A robot's lower arm has two side plates with 170 mm between them. Design the piece that ties them together along the rear. With x measured from the shoulder axis toward the elbow, a stop bar's highest corner lies at x = 331, and a 28 mm cable conduit slants out at the rear, its middle at about x = 670. A second bar, 50 mm wide and 20 thick, spans the plates at x = 509 directly ahead of this piece. A rubber buffer, 80 mm across, bears on its rear face there in the middle of the width, and its M10 stud, 25 mm long, passes through into that bar. In an overrun the buffer pushes with 22 kN. The yearly need is 50.

The tie has to stiffen the arm against twist and let the buffer's force through. A flat S355 plate, laser-cut and welded between the sides, does both.

It is 170 mm wide and 295 long, from x = 345 to 640. That keeps it 14 mm above the lower bar and clear of the conduit.

The 22 kN would bend a thin plate over this span, but the bar lies against it and takes the force. The plate can therefore be 6 mm thick. The stud then still has 19 mm of thread in the 20 mm bar.

An 11 mm hole, 164 mm from the lower end, clears the stud. Below it a window of 104 x 64 mm with 14 mm corners saves 0.3 kg; it ends 17 mm short of the bar, so the plate stays whole where the buffer presses.

CAD program (FreeCAD, mm):

```python
"""Rear web. x = 0 is its lower end, 345 from the shoulder axis; z = 0 is its front face, which lies against the bar."""

import math
import FreeCAD as App
import Part
from FreeCAD import Vector

LOWER_ARM = 840
CRANK = 350
SPREAD = (25, 160)
OVERRUN = 1  # a stop meets its link so many degrees past the controller's limit
SPREAD_STOPS = (SPREAD[0] - OVERRUN, SPREAD[1] + OVERRUN)
CLEAR = {3: 3.4, 4: 4.5, 5: 5.5, 6: 6.6, 8: 9, 10: 11, 12: 13.5, 16: 17.5, 20: 22}


def polar(r, angle, centre=(0, 0)):
    return (centre[0] + r * math.cos(math.radians(angle)), centre[1] + r * math.sin(math.radians(angle)))


BUFFER_STUD = (10, 15)
ARM_IN = 85
WEB_T = 6
REAR_WEB = (345, 640)
REAR_WEB_WINDOWS = (70,)
WEB_WINDOW = (104, 64, 14)
TAIL_AT_STOP = polar(CRANK, -SPREAD_STOPS[1], (LOWER_ARM, 0))


def bore(d, z0, z1, at=(0, 0)):
    return Part.makeCylinder(d / 2, abs(z1 - z0), Vector(at[0], at[1], min(z0, z1)))


def window(x, width, height, radius, depth):
    box = Part.makeBox(width, height, depth, Vector(x - width / 2, -height / 2, 0))
    corners = [e for e in box.Edges if e.BoundBox.ZLength > depth / 2]
    return box.makeFillet(radius, corners)


length = REAR_WEB[1] - REAR_WEB[0]
half = ARM_IN
thickness = WEB_T
windows = REAR_WEB_WINDOWS
holes = [TAIL_AT_STOP[0] - REAR_WEB[0]]
screw = BUFFER_STUD[0]

plate = Part.makeBox(length, 2 * half, thickness, Vector(0, -half, 0))
for x in windows:
    plate = plate.cut(window(x, *WEB_WINDOW, thickness))
for x in holes:
    plate = plate.cut(bore(CLEAR[screw], 0, thickness, (x, 0)))

result = plate
Part.show(result)
```
